A robot arm stands on this piece. Heights are from the deck it is bolted to.

The deck has four M8 threads on a 140 mm circle. Between them two 6 mm locating pins stand 7 mm high, 132 mm apart. Arm cables come up through a 40 mm hole in the middle.

The first joint hangs above with its output facing down. The output face is at 43 mm, with a 64 mm pilot, eleven M6 threads and a 4 mm pin hole, evenly spaced on a 48 mm circle. That pin's 3 mm shank is pressed into your part. Round the output, a ring 107 mm across turns with the arm; its lowest parts come down to 47. The arm's turning body, 130 mm across, begins at 63. A rubber dust seal is glued under it, and the seal's lip, 126 mm across, runs on the top of your part.

The joint is screwed to your part before the two go on the deck. Peaks are 204 Nm of twist and 204 Nm of tipping; the weight is 29 kg. 200 a year.

The joint's screws go in from below while the piece is still on the bench, so the underside is open: a hollow 112 to 118 mm wide up to a cross web. After that only the four M8 need a key, from outside. At 70 mm radius it passes the 65 mm radius arm body. The skirt is no wider than that body, so the key clears it too, and only the screws need pockets. These are 22 mm wide, milled in from the side with an 8 mm cutter, and run from a 12 mm foot up to 51. An M8 x 25, 33 mm tall with its head, goes in upright through that 39 mm opening.

Everything else is round, so I turn it from 6061 bar. A casting would need a pattern and nearly the same machining.

The foot is 156 mm across and tapers up to 130, in line with the arm. A skirt rises round the joint's 107 mm ring and stops 2 mm below the turning body. The web is 6 mm thick under the M6 screws, with a 34 mm hole for the cables.

The arm turns, so at worst it tips straight over one M8 and pulls the opposite one with 204 / 0.14 = 1,460 N, which is little. The pin holes in the foot are blind, 7.5 mm deep.

The pockets stop 10 mm below the skirt's top for the dust seal's sake. Milled down from the top with a 16 mm cutter, they would cut it in to 62 mm radius. The lip runs at 63, so it would cross four gaps 7 mm wide, which let dust in and wear it. Milled from the side, they leave it an unbroken face.

The part in OpenSCAD (millimetres):

```openscad
// Pedestal. Drawn upside down: z = 0 is the underside of the arm's turning body, 63 mm above the deck, and z runs down to the foot at z = 63.

$fn = 96;
eps = 0.01;

SHOULDER_H = 220;
SEAM = 2;
OUTPUT_PLACES = 12;
DOWEL_TIGHT = 0.02;       // a dowel's hole under size
PEDESTAL_D = 156;
PEDESTAL_CIRCLE = 140;
PEDESTAL_FOOT = 12;
PIN_SHANK = 3;
FOOT_PIN = 6;             // the deck's dowel and diamond pin
FOOT_PIN_HOLE = 7.5;      // and the depth of their holes in the pedestal

// The shoulder module
d = 130;                  // housing
long = 157;               // from the crossing of the axes to the mouth of the long leg
gear = 107;
output = 64;
output_circle = 48;
output_bolt = 6;
ring_h = 10;

face = ring_h + 10;       // the output face
pilot = face - 2.5;       // where a link's pilot recess begins
web = face + 6;           // the link's screws bear here
web_hole = output_circle - 2 * output_bolt - 2;

CLEAR = [[6, 6.6], [8, 9]];  // clearance holes, ISO 273 medium

PEDESTAL_H = SHOULDER_H - long;
PEDESTAL_POCKET = 22;
POCKET_BACK = 62;         // milled from the side; they stop below the top, where the dust seal's lip runs
POCKET_TOP = 12;
POCKET_CUTTER = 8;
seat = PEDESTAL_H - PEDESTAL_FOOT;

function toward(a, b, length) = a + length * (b - a) / norm(b - a);

// Half the section of a round piece; each point is [diameter, z] or [diameter, z, chamfer].
function profile(points) =
    let (n = len(points), plain = [for (p = points) [p[0] / 2, p[1]]])
    [for (k = [0 : n - 1])
        each len(points[k]) > 2
            ? [toward(plain[k], plain[(k + n - 1) % n], points[k][2]),
               toward(plain[k], plain[(k + 1) % n], points[k][2])]
            : [plain[k]]];

module turned(points) {
    rotate_extrude() polygon(profile(points));
}

// What every driven piece has toward its joint: the pilot recess, the cable hole, the bolt holes and the press seat of its pin.
module output_seat() {
    turned([[0, pilot - 1], [output + 3, pilot - 1], [output, pilot + 0.5], [output, face],
            [web_hole, face], [web_hole, web + 1], [0, web + 1]], $fn = 192);
    for (k = [0 : OUTPUT_PLACES - 1])
        rotate(360 * k / OUTPUT_PLACES)
            translate([output_circle / 2, 0, face - 1])
                cylinder(d = k == 0 ? PIN_SHANK - DOWEL_TIGHT : lookup(output_bolt, CLEAR), h = web - face + 2);
}

module pocket() {
    translate([POCKET_BACK, 0, (POCKET_TOP + seat) / 2])
        rotate([90, 0, 90])
            linear_extrude(20)
                offset(r = POCKET_CUTTER / 2)
                    square([PEDESTAL_POCKET - POCKET_CUTTER, seat - POCKET_TOP - POCKET_CUTTER], center = true);
}

module pedestal() {
    difference() {
        turned([[gear + 2, SEAM, 0.5], [d, SEAM, 0.5], [d, face], [PEDESTAL_D, seat - 2],
                [PEDESTAL_D, PEDESTAL_H, 0.5], [118, PEDESTAL_H, 0.5],
                [112, web], [0, web], [0, pilot], [gear + 2, pilot]], $fn = 192);
        output_seat();
        for (a = [45 : 90 : 315])
            rotate(a) {
                pocket();
                translate([PEDESTAL_CIRCLE / 2, 0, seat - eps])
                    cylinder(d = lookup(8, CLEAR), h = PEDESTAL_FOOT + 2 * eps);
            }
        for (side = [-1, 1])
            translate([side * (PEDESTAL_CIRCLE - 8) / 2, 0, PEDESTAL_H])
                turned([[0, eps], [FOOT_PIN, eps], [FOOT_PIN, -FOOT_PIN_HOLE], [0, -FOOT_PIN_HOLE - 1.7]]);
    }
}

pedestal();
```
